A drone's arm ends in a rectangular casting, held between two plates by pairs of clamps. This part is the lower half of a clamp. Datum: top of the lower plate, on the arm's centre line.

- The arm is 50 wide and 38 mm high with 5 mm corners. Its underside lies 4 mm above the plate.
- The plates are 46 mm apart. A matching upper half fills the space above mid-height, and the two must pinch the arm.
- M3 screws enter from below and from above, 29.5 mm to either side of the centre line.
- A stop rib on the arm begins 4.2 mm from the screw line, measured along the arm.
- Load at peak thrust: 1.8 kN down from the arm in a pair's inner clamp. In the outer one the arm lifts the upper half, and the two upper screws pull on this part with up to 1.0 kN each.
- Outdoors, with spray mist.
- 4,800 a year.

Seen along the arm, the saddle is a plain U, so I cut it from 8 mm 7075-T6 plate by laser. The plate's thickness becomes the saddle's length along the arm: 4 mm to each side of the screws, which stops 0.2 mm short of the rib.

The web is 4 mm thick and lies on the plate, so the arm's downward load only compresses it. The opening is 50.6 mm wide, which lets the casting drop in. At 68 mm overall, each leg is 8.7 mm wide.

The legs are 22.5 mm high, half a millimetre short of mid-height. With a like upper half there is a 1 mm gap, so the screws pinch the arm before the halves meet.

Each leg is drilled and tapped M3 right through, so one hole serves the screws from both ends. Around it, 1.0 kN pulls on about 62 mm², or 16 MPa.

The part in FreeCAD (millimetres):

```python
"""Root saddle, drawn lying on its side: y points up from the lower plate's top, z along the arm."""

import FreeCAD as App
import Part
from FreeCAD import Vector

ROOT_W = 50
ROOT_H = 38
ROOT_CORNER = 5
CLAMP_W, CLAMP_T, CLAMP_GAP, CLAMP_SCREW_Y = 68, 8, 1, 29.5
DECK_GAP = 46
ALONG_Y = Vector(0, 1, 0)
CLAMP_H = (DECK_GAP - CLAMP_GAP) / 2
hole = 3

half = Part.makeBox(CLAMP_W, CLAMP_H, CLAMP_T, Vector(-CLAMP_W / 2, 0, -CLAMP_T / 2))

root_w = ROOT_W + 0.6
root = Part.makeBox(root_w, ROOT_H, CLAMP_T,
                    Vector(-root_w / 2, (DECK_GAP - ROOT_H) / 2, -CLAMP_T / 2))
root = root.makeFillet(ROOT_CORNER, [e for e in root.Edges if e.BoundBox.ZLength > CLAMP_T / 2])
half = half.cut(root)

for x in (CLAMP_SCREW_Y, -CLAMP_SCREW_Y):
    half = half.cut(Part.makeCylinder(hole / 2, CLAMP_H, Vector(x, 0, 0), ALONG_Y))

result = half
Part.show(result)
```
